The grip of a benchtop pipettor consists of two plastic half shells round a metal post, 17 x 10 mm in section. This part closes the grip's foot and keeps the lower ends of the shells from spreading under the hand. Heights count from its underside, on the post's axis: the shells end at 10 mm with a nearly round outline, a 28 mm square with 13 mm corner radii, and a split spigot, 24.6 mm outside, reaches down from them to 6 mm. A fixed cover lies 1 mm below and must not be touched, because the post senses the hand's force. A 4 mm cable rises along one of the post's 17 mm wide faces, 8.5 mm off the axis. Gloved hands and ethanol wipes reach it. Plan for 300 a year.

A ring round the split spigot holds both shells with no screw showing. At 300 a year a mould for such a small part does not pay, so it is printed in PA12 and painted.

The outside grows from 27 mm at the foot to 28 mm at the top, where it meets the shells. It is flush with their flats, and their four rounded corners stand 0.4 mm proud of it. It is 9.7 mm high, which leaves a 0.3 mm joint line. A 25.3 mm recess, 4 mm deep, takes the spigot with 0.35 mm all round, enough for printed parts and paint. The wall outside it is only a little over 1 mm thick.

The post passes through a slot of 17.6 x 10.4 mm. The collar is glued to the post there, so it cannot slide down onto the cover and disturb the force reading. A 4.5 mm hole beside the slot passes the cable.

CAD program (build123d, mm):

```python
"""Collar."""

from build123d import *

COLLAR_H = 10
SPIGOT_D = 24.6
UP = (0, 0, 1)
CUT, ORIGIN = Mode.SUBTRACT, [(0, 0)]


def xy(points, z, at=(0, 0)):
    return [(at[0] + x, at[1] + y, z) for x, y in points]


def seats(points, way=UP):
    return [Location(Plane(p, z_dir=way)) for p in points]


def block(x0, x1, y0, y1, z0, z1, mode=Mode.ADD):
    with Locations(((x0 + x1) / 2, (y0 + y1) / 2, (z0 + z1) / 2)):
        Box(abs(x1 - x0), abs(y1 - y0), abs(z1 - z0), mode=mode)


def bosses(points, way, d, length, mode=Mode.ADD):
    """Rounds that end at the points, where their faces look along way."""
    with Locations(*seats(points, way)):
        Cylinder(d / 2, length, align=(Align.CENTER, Align.CENTER, Align.MAX), mode=mode)


def holes(points, way, d, depth):
    bosses(points, way, d, depth, CUT)


def outline(points, plane=Plane.XY):
    """A polygon; a third number rounds that corner."""
    with BuildSketch(plane) as s:
        with BuildLine():
            Polyline([p[:2] for p in points], close=True)
        make_face()
        for x, y, r in (p for p in points if len(p) == 3):
            fillet(s.vertices().sort_by_distance((x, y, 0))[0], r)
    return s.sketch


def turned(profile):
    with BuildPart() as p:
        revolve(outline(profile, Plane.XZ), Axis.Z)
    return p.part


with BuildPart() as p:
    add(turned([(0, 0), (13.5, 0, 1), (14, COLLAR_H - 0.3), (0, COLLAR_H - 0.3)]))
    holes(xy(ORIGIN, COLLAR_H), UP, SPIGOT_D + 0.7, 4.3)  # it holds the shells' ends together
    block(-8.8, 8.8, -5.2, 5.2, 0, COLLAR_H, CUT)
    holes([(0, 8.5, COLLAR_H)], UP, 4.5, COLLAR_H)

result = p.part
```
